On top of a patrol boat's mast, a carrier is needed that spreads aerials apart and gives them a metal ground plane at least 0.9 m wide; 200 a year. Taking the stern light's M20 stud as datum, a satellite antenna's M20 stud stands 105 mm ahead, and a whip aerial's 200 mm to starboard and 90 mm aft; the carrier rests on a flat lid that begins 47 mm aft of the datum, is 334 mm wide there and has M6 threads at ±60 mm, 45 and 155 mm ahead, while a camera leaves room only up to 275 mm ahead. It lives in salt spray, and a hand may pull on either end with 200 N.

A flat plate is carrier and ground plane in one. I laser-cut it from 8 mm 6061 aluminium, break its outer edges, drill the screw holes in a jig and paint it black. A 30 mm circle round the whip's hole is masked on the underside: there the aerial's nut must touch bare metal, or the plate is no proper ground for it. Once tightened, the nut is sealed over against the salt.

- The wing spans 1,030 mm. It is 120 mm deep in the middle and tapers to 44 mm at the tips, which saves weight where the bending is small.
- A tongue 190 mm wide runs forward to 185 mm ahead of the datum. It takes the four screws and both middle studs, and stays 90 mm clear of the camera.
- The weakest section is beside the tongue, 420 mm from the tip, where the wing is 120 mm deep. An upward pull of 200 N gives 200 x 420 / (120 x 8² / 6) = 66 MPa, well within 6061-T6.
- Stud holes are 21 mm, screw holes 6.6 mm.
- Outer corners are rounded to 12 mm, for hands and paint. The outer edges are broken by 1 mm all round, top and bottom, before painting: left square from the laser, they would be sharp to pull on, and paint would fail there first.

The part in FreeCAD (millimetres):

```python
"""Top plate. The thin wing: ground plane and spreader for aerials.

x points to starboard, y forward and z up from the underside, which rests on the lid; the datum, the stern light's stud, is at x = 0, y = 385.
"""

import FreeCAD as App
import Part
from FreeCAD import Vector

SIDES = (1, -1)  # starboard, port
CLEAR = {3: 3.4, 4: 4.5, 5: 5.5, 6: 6.6, 8: 9, 10: 11, 12: 13.5, 16: 17.5}  # clearance holes by thread
WING = 8
WING_EDGE = 1  # chamfer round the outline, for hands and paint
WING_SPAN, WING_AT, WING_CHORD, WING_TONGUE = 1030, 318, 120, (95, 570)
WING_SCREWS = [(60, 430), (60, 540)]
STERN_LIGHT_AT = 385
HEAD_ANTENNA_AT = 490
WHIP_AT = (200, 295)
NECK = 20


def both(half):
    """A closed outline from its starboard half."""
    return [*half, *((-p[0], *p[1:]) for p in reversed(half) if p[0] > 1e-6)]


def drill(part, holes):
    """Drills (points, diameter, depth) into the part; each point lies on the face where its drill enters."""
    tools = [
        Part.makeCylinder(diameter / 2, depth, point, Vector(0, 0, -1))
        for points, diameter, depth in holes
        for point in points
    ]
    return part.cut(tools)


def wing_screws(z):
    return [Vector(side * x, y, z) for x, y in WING_SCREWS for side in SIDES]


def top_plate_holes():
    necks = [Vector(x, y, WING) for x, y in ((0, STERN_LIGHT_AT), (0, HEAD_ANTENNA_AT), WHIP_AT)]
    return [(necks, NECK + 1, WING + 1), (wing_screws(WING), CLEAR[6], WING + 1)]


tip, (tongue, reach) = WING_SPAN / 2, WING_TONGUE
aft, fore = WING_AT - WING_CHORD / 2, WING_AT + WING_CHORD / 2

points = [Vector(x, y, 0) for x, y in both([(230, aft), (tip, WING_AT - 22), (tip, WING_AT + 22), (230, fore), (tongue, fore), (tongue, reach)])]
outline = Part.makePolygon(points + points[:1])
plate = Part.Face(outline).extrude(Vector(0, 0, WING))

# upright corners, then the rims of the top and the underside
plate = plate.makeFillet(12, [e for e in plate.Edges if abs(e.CenterOfMass.z - WING / 2) < 0.01])
plate = plate.makeChamfer(WING_EDGE, [e for e in plate.Edges if abs(e.CenterOfMass.z - WING / 2) > 0.01])
plate = drill(plate, top_plate_holes())

result = plate
Part.show(result)
```
